- Lets oil flow freely out of a hydraulic cartridge's nose, and closes metal to metal when load pressure pushes back.
- Datum: the poppet's hardened seat edge, 11 mm across.
- Toward the nose: four posts with a 12.5 mm bore between them, 16 outside, ending 3.0 from the edge with a 0.4 mm bevel in the bore. After closing, load moves the poppet and this part back together by 0.15 mm; then the posts must stop this part, with up to 3.3 kN. The cavity's floor begins 7.1 from the edge, at 17.5 across, and deepens toward its middle as a 140° cone.
- Away from the nose: a 4.1 mm guide hole in the poppet from 19.1 to 21.1, then a 6.2 mm pocket to the poppet's end at 42.6. A 5.8 mm spring works there with 16 to 19 N.
- An M3 washer and locknut retain the spring and must stop the opening stroke at 2.2 mm on the poppet's end. Around them a stop nut has an 8 mm bore, from 44.6 to 52.6.
- 80 L/min of mineral oil, losing 25 bar at most.
- Yearly need: 3,000.

The part is a mushroom. Its 140° cone seals on the poppet's edge, and a 15 mm rim below lands on the posts after 0.15 mm. Without the rim the cone would follow the poppet and the seat could not open.

The head is 12.485 mm across, so the posts guide it; at full stroke 0.15 mm of it is still in their bore, past the bevel at their ends. The 4 mm stem guides the other end, and no seal rubs on either.

It is turned from prehardened 42CrMo4. Only the head is induction hardened, to 52 HRC, which leaves the M3 thread tough. Cone, guide and rim are then ground in one holding.

The stem's shoulder lies 2.2 mm beyond the poppet's end, and the washer clamped there sets the stroke. A plain 0.4 mm length below the thread relief centres the washer. The relief, 2.3 mm across, is the weakest section: even 25 bar over the whole 15 mm rim, 440 N, gives only 106 MPa.

The part in build123d (millimetres):

```python
"""Check piston, z = 0 at the rim's face toward the posts; z points away from the nose, and the poppet's seat edge lies at z = 3.17 when closed."""

from math import radians, tan
from build123d import *

LAPPED_FIT = 0.015
BREAK = 0.15
ROD_D = 12.5
SEAT_D = 11
ROD_L = 31.3
PISTON_L = 6.8
FLANGE_T = 2
BOSS_L = 2.5
HEAD_L, RIM_D, RIM_T, RIM_R, CHECK_CONE, CHECK_STROKE = 2.9, 15, 1.8, 0.4, 140, 2.2  # the cone seals on the poppet's edge
PIN_D = 4
PIN_THREAD_D = 3
PIN_THREAD_L = 5.5
PIN_PLAIN_L, PIN_RELIEF_D, PIN_RELIEF_W = 0.4, 2.3, 0.5  # the plain length under the relief centres the washer
PISTON_TOP = ROD_L + PISTON_L
POPPET_L = PISTON_TOP + FLANGE_T + BOSS_L
CONE_SLOPE = 1 / tan(radians(CHECK_CONE / 2)) / 2  # rise for each mm of diameter
SEAT_Z = HEAD_L + (ROD_D - LAPPED_FIT - SEAT_D) * CONE_SLOPE
PIN_TOP = SEAT_Z + POPPET_L + CHECK_STROKE


def section(outline):
    """Half section of a turned shape, from (diameter, z) corners."""
    with BuildSketch(Plane.XZ) as half:
        Polygon(*[(d / 2, z) for d, z in outline], align=None)
    return half.sketch.face()


def groove(d1, d2, z, width):
    return section([(d1, z), (d2, z), (d2, z + width), (d1, z + width)])


def root(piece, z, which=0):
    """The inner edge of the shoulder at z, or with -1 the outer edge of a floor."""
    return piece.edges().filter_by_position(Axis.Z, z - BREAK, z + BREAK).filter_by(GeomType.CIRCLE).sort_by(SortBy.RADIUS)[which]


ROD = ROD_D - LAPPED_FIT
PIN_END, PIN_ROOT = PIN_TOP + PIN_THREAD_L, HEAD_L + (ROD - PIN_D) * CONE_SLOPE
PIN_RELIEF = PIN_TOP + PIN_PLAIN_L
PIN_TIP = [(PIN_RELIEF_D, PIN_END), (PIN_THREAD_D, PIN_END - (PIN_THREAD_D - PIN_RELIEF_D) / 2), (PIN_THREAD_D, PIN_TOP), (PIN_D, PIN_TOP)]
CHECK_HEAD = [(PIN_D, PIN_ROOT), (ROD, HEAD_L), (ROD, 0), (RIM_D, 0)]

with BuildPart() as piston:
    revolve(section([(0, PIN_END)] + PIN_TIP + CHECK_HEAD + [(RIM_D, -RIM_T), (0, -RIM_T)]), Axis.Z)
    fillet([root(piston, z) for z in (0, PIN_ROOT)], RIM_R)
    revolve(groove(PIN_RELIEF_D, PIN_THREAD_D, PIN_RELIEF, PIN_RELIEF_W), Axis.Z, mode=Mode.SUBTRACT)

result = piston.part
```
